Two wooden jaws of a hand clamp rock on one M4 × 0.7 screw, threaded over its whole length, and this part ties a jaw to it. The jaw's back has a half-round groove, 15.2 mm in radius, 10.9 mm wide and 1.6 mm deep, whose axis lies in the jaw's inner face, 5.3 mm from the screw's axis and square to it. The other jaw is tied to the same screw in the same way, its face 5.3 mm beyond the screw, and the two must lie in line and rock 16° against each other. Along the screw, 30 mm between the ties stays free for a spring. The jaw pulls away from the screw with up to 680 N. Sweaty hands close round the part, so it may reach at most 18 mm from the groove's axis, measured along the screw or out of the jaw's back. Yearly need: 40,000.

A U of 304 stainless strip resists sweat and can be formed cold. At 11 mm wide it is a light press fit in the 10.9 mm groove. The 0.8 mm thickness exceeds the thread's pitch, so an ear cannot drop between two threads. The ear that is set out needs room for this: its outside lies 16.93 mm from the groove's axis, past the jaw's back at 16.8 mm. Trimmed level with the back, it would be 0.67 mm thick, less than the 0.7 mm pitch. The program's blank therefore reaches 18 mm each way, which gives this ear its full 0.8 mm.

Each leg carries 340 N: 39 MPa in the strip, and about 62 MPa beside the 4.1 mm hole. The ears end in a round 5 mm past the hole's centre, 0.3 mm short of the other jaw.

One ear is set out by 0.95 mm, the strip's thickness plus 0.15 mm of play. Two identical straps, one turned over, then lap on the screw with the jaws in line, and one die makes both. The price is a bend that the pull tries to straighten; whether it takes 680 N without lasting set has to be tested.

The holes are pierced after forming, to line up. A low rib, 1.8 mm wide, runs round the back.

The part in OpenSCAD (millimetres):

```openscad
// Strap.

$fn = 96;
ARC_FN = 360;             // for the large radii
EPS = 0.01;

BLANK_REACH = 18;         // each way from the groove's axis, past the outer ear, so that it keeps its full thickness
GROOVE_R = 15.2;
FACE_GAP = 5.3;           // pivot to the inner face
STRIP_T = 0.8;            // more than the screw's pitch, so that no ear sinks into the thread
STRAP_W = 11;
EAR_L = 5;                // past the middle of its hole
EAR_HOLE = 4.1;
EAR_PLAY = 0.15;          // set with the nut
JOGGLE_R = 4;
RIB_H = 0.4;
RIB_END = 75;             // degrees from the crown toward the inner ear, at full height
RIB_RUN_ON = 2;           // along the outer ear's leg
RIB_NOSE_R = 2;           // its round ends run out along the ears, so that the strap leaves its die
PINCH = 0.04;             // of the strap across the groove's diameter
STRAP_R = GROOVE_R - PINCH / 2;
LAP = STRIP_T + EAR_PLAY;
JOGGLE = acos(STRAP_R / (STRAP_R + LAP));   // the outer ear's leg leaves the groove at this angle

function polar(radius, angle) = [radius * cos(angle), radius * sin(angle), 0];

// A round bar, bent about center between two angles.
module bend(center, radius, from, to, bar_r, fn = $fn) {
    translate(center)
        rotate([0, 0, from])
            rotate_extrude(angle = to - from, $fn = fn)
                translate([radius, 0])
                    circle(bar_r, $fn = 96);
}

// A straight round bar that runs a little into its neighbours.
module bar(start, angle, length, bar_r) {
    translate(start)
        rotate([0, 90, angle])
            translate([0, 0, -EPS])
                cylinder(r = bar_r, h = length + 2 * EPS);
}

module rib(bar_r) {
    middle = [FACE_GAP, 0, 0];
    rib_end = middle + polar(STRAP_R, 90 - JOGGLE);
    run_on = rib_end + polar(RIB_RUN_ON, 180 - JOGGLE);
    inner_center = middle + polar(STRAP_R - RIB_NOSE_R, -RIB_END);
    outer_center = run_on - polar(RIB_NOSE_R, 90 - JOGGLE);
    inner_nose = inner_center + polar(RIB_NOSE_R, -90);
    outer_nose = outer_center + polar(RIB_NOSE_R, 90);

    bar(inner_nose, 180, EAR_L, bar_r);
    bend(inner_center, RIB_NOSE_R, -90, -RIB_END, bar_r);
    bend(middle, STRAP_R, -RIB_END - EPS, 90 - JOGGLE, bar_r, ARC_FN);
    bar(rib_end, 180 - JOGGLE, RIB_RUN_ON, bar_r);
    bend(outer_center, RIB_NOSE_R, 90 - JOGGLE, 90, bar_r);
    bar(outer_nose, 180, EAR_L, bar_r);
}

// The ribbed U that the strap's inside (grow = 0) or outside (grow = STRIP_T) lies on. The outer ear is at +y.
module strap_form(grow) {
    radius = STRAP_R + grow;
    mouth = -2 * EAR_L;

    linear_extrude(height = 2 * STRAP_W, center = true)
        hull() {
            translate([FACE_GAP, 0])
                circle(radius, $fn = ARC_FN);
            translate([FACE_GAP - JOGGLE_R * tan(JOGGLE / 2), STRAP_R + LAP - JOGGLE_R])
                circle(JOGGLE_R + grow, $fn = ARC_FN);
            translate([mouth, -radius])
                square([EAR_L, 2 * radius + LAP]);
        }
    rib(RIB_H + grow);
}

module blank() {
    rotate([90, 0, 0])
        linear_extrude(height = 2 * BLANK_REACH, center = true)
            difference() {
                hull()
                    for (x = [-EAR_L + STRAP_W / 2, -EAR_L + 3 * GROOVE_R - STRAP_W / 2])
                        translate([x, 0])
                            circle(d = STRAP_W, $fn = 192);
                circle(d = EAR_HOLE);
            }
}

difference() {
    intersection() {
        strap_form(STRIP_T);
        blank();
    }
    strap_form(0);
}
```
